Each omni wheel runs on ten small rollers, and I need the soft part that touches the floor. It sits on a hard nylon core, 19.4 mm long, 5.6 mm across at the ends and 6.6 mm in the middle, and must never come loose from it.

The roller's axis is 22.75 mm from the wheel's axle, at right angles to it. Together the rollers must form a round rim of 58 mm. They stand in two rows of five, with the rows 36° apart, so each has to cover at least 36° of the rim. The pocket is 19.8 mm long, and its floor lies 6.75 mm from the roller's axis in the middle and 5.0 mm at the ends.

One roller may carry 30 N and must grip smooth indoor floors. With 30 in a robot, that makes 90,000 a year.

The outline is an arc of the rim itself, 29 mm in radius, so the wheel rolls round as one roller hands over to the next. That makes the barrel 12.5 mm thick in the middle and 9.5 mm where the rounding of its ends begins, about 0.5 mm clear of the pocket's floor.

A length of 19 mm leaves the core standing out 0.2 mm at each end, so hard nylon meets the pocket's walls and the soft ends don't drag. With 0.5 mm rounding at its edges the tyre still follows the rim over 36.8°, just more than the 36° needed.

TPE gives grip and can be injection moulded straight over the core, in a grade that bonds to nylon. The core is thickest in the middle, so the tyre is locked on even if the bond fails. It is 2.95 mm thick under the load and thins to about 1.9 mm where the end rounding begins.

The part in CadQuery (millimetres):

```python
"""Roller tyre."""

from math import sqrt
import cadquery as cq

wheel_d = 58
roller_d, roller_l = 12.5, 19
roller_r = (wheel_d - roller_d) / 2
core_d = 6.6
core_end_d = 5.6
core_l = 19.4
core_bore = 2.2
core_mouth_d = 2.38


def barrel_r(z):
    """The rollers' outline is an arc of the wheel's rim."""
    return sqrt((wheel_d / 2) ** 2 - z**2) - roller_r


def make_roller_core():
    end = core_l / 2
    return (
        cq.Workplane("XZ")
        .polyline([
            (core_mouth_d / 2, -end),
            (core_end_d / 2, -end),
            (core_d / 2, 0),
            (core_end_d / 2, end),
            (core_mouth_d / 2, end),
            (core_bore / 2, 0),
        ])
        .close()
        .revolve(360, (0, 0, 0), (0, 1, 0))
    )


core, end = make_roller_core(), roller_l / 2
section = (
    cq.Sketch()
    .arc((barrel_r(end), -end), (roller_d / 2, 0), (barrel_r(end), end))
    .segment((barrel_r(end), end), (core_bore, end))
    .segment((core_bore, end), (core_bore, -end))
    .segment((core_bore, -end), (barrel_r(end), -end))
    .assemble()
    .vertices(">X")
    .fillet(0.5)
    .reset()
)
tyre = (
    cq.Workplane("XZ")
    .placeSketch(section)
    .revolve(360, (0, 0, 0), (0, 1, 0))
    .cut(core)
)

result = tyre
```
